This is the lower half of a cable clamp on a welding robot. It stands on a flat face with two M6 threads 80 mm apart, square to the bundle. The bundle's axis runs 31 mm above that face, midway between the threads.

A slit rubber insert holds the bundle. It is 52 mm outside, and has a collar at each end with 48 mm between them. A cap with ears 7 mm thick closes the clamp from above, parting at the bundle's axis; M6 x 45 screws are stocked. Allow 150 N of pull from the swinging bundle in any direction. Spatter and coolant reach it. Five per robot, 5,000 a year.

Everything except the two screw holes has one constant section along the bundle, so the saddle is sawn from an aluminium 6063-T6 extrusion. At 5,000 a year the die pays, and the half-round seat needs no machining.

The block is 94 mm wide and 31 mm high, with a 52 mm half-round in its top that leaves 5 mm of metal under the insert. It is sawn to 48 mm, so the insert's collars hook over both ends and the rubber cannot creep out.

Two 6.6 mm holes at 80 mm pitch run straight through. One pair of screws then clamps cap and saddle together: 7 + 31 mm of grip leaves 7 mm of an M6 x 45 for the thread below. Between hole and seat 10.7 mm remain at the parting. Tumbling takes off the saw's burr.

CAD program (build123d, mm):

```python
"""Large saddle."""

import math
from collections import namedtuple
from build123d import *

def polar(radius, angle, centre=(0, 0)):
    return (centre[0] + radius * math.cos(math.radians(angle)), centre[1] + radius * math.sin(math.radians(angle)))


CLEAR = {3: 3.4, 4: 4.5, 5: 5.5, 6: 6.6, 8: 9, 10: 11, 12: 13.5, 16: 17.5, 20: 22}
Clamp = namedtuple("Clamp", "bore height pitch length wall")
CLAMPS = {"small": Clamp(43, 31, 68, 44, 6), "large": Clamp(52, 31, 80, 48, 7)}
CLAMP_EAR = 7
CLAMP_GRIP = 7


def spot(axis, u, v, h):
    return Vector(*{"X": (h, u, v), "Y": (u, h, v), "Z": (u, v, h)}[axis])


def across(axis, h):
    return Plane(spot(axis, 0, 0, h), spot(axis, 1, 0, 0), spot(axis, 0, 0, -1 if axis == "Y" else 1))


def outline(corners):
    """A sketch through corners (u, v); a third number rounds the corner, or chamfers it if negative."""
    points, ends, edges = [Vector(*c[:2]) for c in corners], [], []
    for k, (point, corner) in enumerate(zip(points, corners)):
        size = corner[2] if len(corner) > 2 else 0
        back, on = (points[k - 1] - point).normalized(), (points[(k + 1) % len(points)] - point).normalized()
        half = math.radians(back.get_angle(on)) / 2
        leg = size / math.tan(half) if size > 0 else -size
        crown = point + (back + on).normalized() * (size / math.sin(half) - size) if size > 0 else None
        ends.append((point + back * leg, crown, point + on * leg))
    for (start, crown, end), following in zip(ends, ends[1:] + ends[:1]):
        if (end - start).length > 1e-6:
            edges.append(Edge.make_line(start, end) if crown is None else Edge.make_three_point_arc(start, crown, end))
        if (following[0] - end).length > 1e-6:
            edges.append(Edge.make_line(end, following[0]))
    return Face(Wire(edges))


def oblong(u0, u1, v0, v1, corner=0):
    return outline([(u0, v0, corner), (u1, v0, corner), (u1, v1, corner), (u0, v1, corner)])


def disc(d, at=(0, 0)):
    return Face(Wire.make_circle(d / 2, Plane((*at, 0))))


def slab(axis, sketch, h0, h1, mode=Mode.ADD):
    faces = sketch if isinstance(sketch, list) else sketch.faces()
    extrude([across(axis, h0) * face for face in faces], abs(h1 - h0), dir=spot(axis, 0, 0, h1 - h0).normalized(), mode=mode)


def pocket(axis, sketch, h0, h1):
    slab(axis, sketch, h0, h1, Mode.SUBTRACT)


def bored(axis, points, d, h0, h1):
    pocket(axis, [disc(d, point) for point in points], h0, h1)


def clamp_size(name):
    """The motors' bundle before it branches, and the conduit at the wrist, take the large clamp."""
    return "large" if name in ("large", "base sleeve", "wrist dress", "gun dress", "horn") else "small"


def clamp_holes(name, at, turn=0):
    """The two screws of a cable clamp whose bundle runs at the angle turn."""
    return [polar(CLAMPS[clamp_size(name)].pitch / 2, turn + side, at) for side in (90, -90)]


def clamp_sketch(kind, cap):
    """The extruded section of one half of a cable clamp, about the bundle."""
    c = CLAMPS[kind]
    half = c.pitch / 2 + CLAMP_EAR
    with BuildSketch() as section:
        if cap:
            add([oblong(-half, half, 0, CLAMP_GRIP, 1.5), disc(c.bore + 2 * c.wall) & oblong(-half, half, 0, half)])
        else:
            add(oblong(-half, half, -c.height, 0, 1.5))
        Circle(c.bore / 2, mode=Mode.SUBTRACT)
    return section.face()


kind = "large"
cap = False

c = CLAMPS[kind]
with BuildPart() as clamp:
    slab("X", clamp_sketch(kind, cap), -c.length / 2, c.length / 2)
    bored("Z", clamp_holes(kind, (0, 0)), CLEAR[6], -c.height, CLAMP_GRIP)

result = clamp.part
```
